Tennis balls roll down two parallel steel rails into a launcher. Near the upper end the rails need something between them that keeps their distance.
- Rails: 3 mm thick, inner faces 48 mm apart, each with a 5.5 mm hole.
- One M5 screw with a lock nut passes through both rails and clamps them, with up to 5 kN.
- The underside of a passing ball comes as near as 7.5 mm to the screw's axis and must not touch anything.
- Vibration at each shot, dust, no rain.
- We build 300 launchers a year, with one such place in each.

The length is the function: 48 mm between square ends, so that tightening the screw sets the rails' distance without measuring. I turn it from 6061 bar, which faces both ends true, and anodise it.

The outside diameter is a choice between clamping area and the ball. At 10 mm the surface lies 5 mm from the screw's axis and leaves 2.5 mm under the lowest ball. The bore is 5.3 mm, an easy fit on the M5 screw that keeps the tube close to centre, so this gap stays.

Between its chamfer and the rail's hole, each end bears on π/4 · (9.4² − 5.5²) = 46 mm². A 5 kN clamp presses it with about 110 MPa, well under the alloy's yield of about 240 MPa, so the length stays put when the screw is tightened again. Small 0.3 mm chamfers on the outer edges keep burrs off the rails' faces.

CAD program (CadQuery, mm):

```python
"""Gauge spacer."""

import cadquery as cq

RAIL_GAUGE = 48
TAIL_SPACER = (5.3, 10)

GAUGE_SPACER = (*TAIL_SPACER, RAIL_GAUGE)

bore, d, length = GAUGE_SPACER

spacer = (
    cq.Workplane("XY")
    .circle(d / 2)
    .extrude(length)
    .faces("<Z or >Z")
    .edges()
    .chamfer(0.3)
    .faces(">Z")
    .workplane()
    .hole(bore)
)

result = spacer
```
